Up the outside of a robot's lower arm runs a cable conduit, held by a clamp near each end. At both places the clamp must stand beside a raised boss, not on it. From the clamp's centre, the boss is 34 mm wide and 66 long, centred 30 to the front and 62 along the conduit. At the lower clamp it lies above, and at the upper one below. Each boss rises 10 mm over the painted casting. The upper clamp stands over a round opening in the casting, 252 mm across and centred 48 to the front and 102 above, with a cover 54 mm down in it. The clamp has two M5 inserts 28 mm apart across the conduit, reached only from underneath. The conduit tugs with up to 100 N as the arm swings, in spray. One part number is wanted for both places: 400 a year.

The two places are mirror images, and a flat plate turned over is its own mirror image. So there is no bend, no countersink and no marked side: just a 4 mm plate of S355, laser cut and powder coated all over.

Two 6.6 mm holes, 32 apart, sit over the boss for M6 screws. Two 5.5 mm holes, 28 apart, take the clamp. Its screw heads hang under the plate, where the boss's 10 mm of height leaves them at least 7 mm to the casting at the lower clamp. At the upper one they hang over the opening, and the plate must come off before the cover can.

The plate is 72 mm wide at the clamp and tapers to 34 at the far end of the boss, since nothing needs metal there. A pull of 100 N acts 46 mm, measured along the conduit, from the nearer M6 screw: 4.6 N m over about 140 mm³ is 33 MPa. Thinner sheet would hold too, but 4 mm keeps the clamp steady.

The model, in FreeCAD:

```python
"""Conduit plate."""

import FreeCAD as App
import Part
from FreeCAD import Vector

BRACKET = 4
THREADS = {  # ISO metric: pitch, tap drill, clearance hole, counterbore, ISO 4762 head, key
    3: (0.5, 2.5, 3.4, 6.5, 5.5, 2.5), 4: (0.7, 3.3, 4.5, 8, 7, 3), 5: (0.8, 4.2, 5.5, 10, 8.5, 4),
    6: (1, 5, 6.6, 11, 10, 5), 8: (1.25, 6.8, 9, 14, 13, 6), 10: (1.5, 8.5, 11, 17.5, 16, 8),
    12: (1.75, 10.2, 13.5, 20, 18, 10), 16: (2, 14, 17.5, 26, 24, 14)}


def plate(corners, z0, z1, radius):
    points = [Vector(x, y, z0) for x, y in corners]
    solid = Part.Face(Part.makePolygon(points + points[:1])).extrude(Vector(0, 0, z1 - z0))
    upright = [e for e in solid.Edges if abs(e.Vertexes[0].Z - e.Vertexes[1].Z) > 1e-6]
    return solid.makeFillet(radius, upright)


def rod(diameter, z0, z1, x, y):
    return Part.makeCylinder(diameter / 2, z1 - z0, Vector(x, y, z0))


PLATE_SPOTS = [(-30, 46), (-30, 78)]  # of a conduit plate, from its clamp

CLAMP_SCREWS = [(-14, 0), (14, 0)]

piece = plate([(-46, -20), (26, -20), (26, 24), (-12, 92), (-46, 92)], 0, BRACKET, 5)
holes = [rod(THREADS[6][2], -1, BRACKET + 1, *spot) for spot in PLATE_SPOTS]
holes += [rod(THREADS[5][2], -1, BRACKET + 1, *spot) for spot in CLAMP_SCREWS]

result = piece.cut(holes)
Part.show(result)
```
